Please design the shell that hangs on the wall and carries the rest of an indoor fibre box. Millimetres: x from the middle, y forward from the back's outer face, z up from the lower edge.

- Door: 276 between its flanges, inner face y 128.
- Floor: underside z 1.5.
- Adapter panel: 270 wide, underside z 324, M4 screws at x ±126.5, y 40 and 105.
- Roof: top z 480, sides 12 deep at x ±137; 3.2 rivets at x 0, ±100, z 464, heads 1.3 behind the back.
- Mounting plate: M4 standoffs, 7.1 holes, at x 0, z 408 and x ±41, z 102 and 158.
- Wall: 5 mm screws at (±70, 408), (0, 341), (±118, 70).
- Door pivots: y 116, z 8. Stop pins: y 103, z 10.5. Tails 6, flush outside, up to 280 N each.
- Left side: M4 stud at y 78, z 20.

A hood closes front and sides above the panel. Dry rooms; 2,000 a year.

One bent sheet makes the back and both sides, so the door's load runs to the wall without a joint. I choose 1.5 mm DC01, turret-punched because it has many round holes and formed seats, then bent and powder-coated.

The sides stand 127 deep, 1 short of the door, and 274 apart outside, which leaves 1 mm of play in the door's flanges. Above the panel they narrow to 18 mm posts, since the hood covers the rest. Their tops are mitred to meet the roof.

Ledges 17 wide, turned in at z 324, carry the panel. Drawn collars there give the M4 threads 2.8 mm of depth in place of 1.5. Sills 15 wide carry the floor.

The five wall seats are pressed 2 mm backward, so the 1.3 mm rivet heads stay off the wall. The pivot and stop holes are 6.1 with 8 mm countersinks outside, so their tails can finish flush. I have these four holes plugged from outside for the coating, so that they and their countersinks stay bare: 0.06 mm of powder all round would close them to 5.98, and the 6 mm tails would not enter.

The model, in CadQuery:

```python
"""Body. Back and sides, with ledges for the panel and sills for the floor. Forward is -Y here, so the brief's y values are negative."""

import math
import cadquery as cq

HEIGHT, WIDTH, DEPTH = 480, 280, 130
T, THICK = 1.5, 2  # this sheet, and the door's; every inside radius is one thickness
BEND = 2 * T
RELIEF = 1  # corner reliefs reach this far past the bends
SEAM = 0.5
DOOR_PLAY = 1
HALF = WIDTH / 2 - THICK - DOOR_PLAY  # outside of a side
FRONT = DEPTH - THICK  # inside of the shut door
SIDE, SIDE_CORNER = FRONT - DOOR_PLAY, 8
LINE_H = 324  # height of the panel's underside
POST = 18  # depth of the sides above it
LEDGE, SLOT = 17, 2
SILL, SILL_TO = 15, 91  # the floor is spot-welded on these
WALL_HOLES = [(-70, 408), (70, 408)]
WALL_HOLES += [(0, 341), (-118, 70), (118, 70)]  # one just above the panel, two low near the sides
SEAT_D = 14
SEAT_H = 2
WALL_HOLE_D = 5.5
ROOF_SIDE = 12
MITRE_Y = -T - BEND - RELIEF
ROOF_RIVETS = [(x, HEIGHT - 16) for x in (-100, 0, 100)]
RIVET_HOLE = 3.4
TOP_SCREW = (0, 408)
PANEL_SCREWS = [(s * (HALF - 10.5), y) for s in (-1, 1) for y in (-40, -105)]
PANEL_THREAD = 4
COLLAR_H = 1.3
PIVOT_IN, PIVOT_Z = 12, 8  # from the door's inner face, and above the sides' lower edges
PIVOT_Y = PIVOT_IN - FRONT
STOP_BACK = 13
STOP_UP = 2.5
TAIL_HOLE = 6.1  # for 6 mm tails; plugged for the coating, with its countersink
TAIL_SINK = 8
LINK_AT = (-78, 20)
TRAY_Z = 130
CARRIER_W = 64
CARRIER_SCREWS = [(s * (CARRIER_W / 2 + 9), z) for s in (-1, 1) for z in (-28, 28)]
PLATE_SCREWS = [TOP_SCREW] + [(x, TRAY_Z + z) for x, z in CARRIER_SCREWS]
STANDOFF_D = 7.1  # M4 self-clinching standoff
X, Y, Z = cq.Vector(1, 0, 0), cq.Vector(0, 1, 0), cq.Vector(0, 0, 1)


def flange(corner, inward, leg, length, height, t=T):
    """A square bend with its leg, about the middle of the edge where the outer faces meet."""
    outer = 2 * t - 2 * t * math.sqrt(0.5)
    inner = 2 * t - t * math.sqrt(0.5)
    return (
        cq.Workplane(cq.Plane(corner, inward, inward.cross(leg)))
        .moveTo(2 * t, 0)
        .threePointArc((outer, outer), (0, 2 * t))
        .lineTo(0, height)
        .lineTo(t, height)
        .lineTo(t, 2 * t)
        .threePointArc((inner, inner), (2 * t, t))
        .close()
        .extrude(length / 2, both=True)
    )


top, low = HEIGHT - BEND - SEAM, BEND + RELIEF
ledge_l, ledge_root = SIDE - POST - SLOT, LINE_H - BEND

body = cq.Workplane("XY", origin=(0, -T, 0)).box(
    2 * (HALF - BEND), T, top, centered=(True, False, False)
)  # back
for s in (-1, 1):
    body = body.union(flange((s * HALF, 0, top / 2), X * -s, Y * -1, top, SIDE))

# the sides narrow to mitred posts above, and are relieved for the sills below
reliefs = (
    cq.Workplane("YZ")
    .polyline([
        (-SIDE, ledge_root), (-POST - SLOT, ledge_root),
        (-POST - SLOT, ledge_root - RELIEF), (-POST, ledge_root - RELIEF),
        (-POST, HEIGHT - ROOF_SIDE - SEAM), (MITRE_Y, top), (-SIDE, top),
    ])
    .close()
    .polyline([
        (0, 0), (0, low), (-low, low), (-low, BEND),
        (-SILL_TO, BEND), (-SILL_TO, low), (-SILL_TO - SLOT, low), (-SILL_TO - SLOT, 0),
    ])
    .close()
    .extrude(HALF, both=True)
)
body = body.cut(reliefs)
body = body.edges("|X").edges("<Y").edges("<Z").fillet(SIDE_CORNER)

for s in (-1, 1):
    body = body.union(flange((s * HALF, ledge_l / 2 - SIDE, LINE_H), Z * -1, X * -s, ledge_l, LEDGE))
    body = body.union(flange((s * HALF, -(SILL_TO + low) / 2, 0), Z, X * -s, SILL_TO - low, SILL))

# embossed seats
seat = cq.Solid.makeCone(SEAT_D / 2, SEAT_D / 2 + SEAT_H, SEAT_H)
wall = cq.Workplane("XZ", origin=(0, SEAT_H, 0))
body = body.union(wall.pushPoints(WALL_HOLES).eachpoint(lambda loc: seat.moved(loc), True))
body = body.cut(
    wall.workplane(offset=T).pushPoints(WALL_HOLES).eachpoint(lambda loc: seat.moved(loc), True)
)
body = body.cut(wall.pushPoints(WALL_HOLES).circle(WALL_HOLE_D / 2).extrude(2 * SEAT_H))

body = body.cut(cq.Workplane("XZ").pushPoints(PLATE_SCREWS).circle(STANDOFF_D / 2).extrude(T))
body = body.cut(cq.Workplane("XZ").pushPoints(ROOF_RIVETS).circle(RIVET_HOLE / 2).extrude(T))

for s in (-1, 1):  # for the pivot rivets and stop pins
    side = cq.Workplane(cq.Plane((s * HALF, PIVOT_Y, PIVOT_Z), (0, s, 0), (s, 0, 0)))
    body = (
        body.copyWorkplane(side)
        .pushPoints([(0, 0), (s * STOP_BACK, STOP_UP)])
        .cskHole(TAIL_HOLE, TAIL_SINK, 90, depth=T)
    )
body = body.cut(
    cq.Workplane("YZ", origin=(-HALF, 0, 0)).pushPoints([LINK_AT]).circle(2).extrude(T)
)

# drawn collars, tapped
ledges = cq.Workplane("XY", origin=(0, 0, LINE_H))
body = body.union(
    ledges.pushPoints(PANEL_SCREWS).circle((PANEL_THREAD + T) / 2).extrude(-(T + COLLAR_H))
)
body = body.cut(
    ledges.pushPoints(PANEL_SCREWS).circle(PANEL_THREAD / 2).extrude(-(T + COLLAR_H))
)

result = body
```
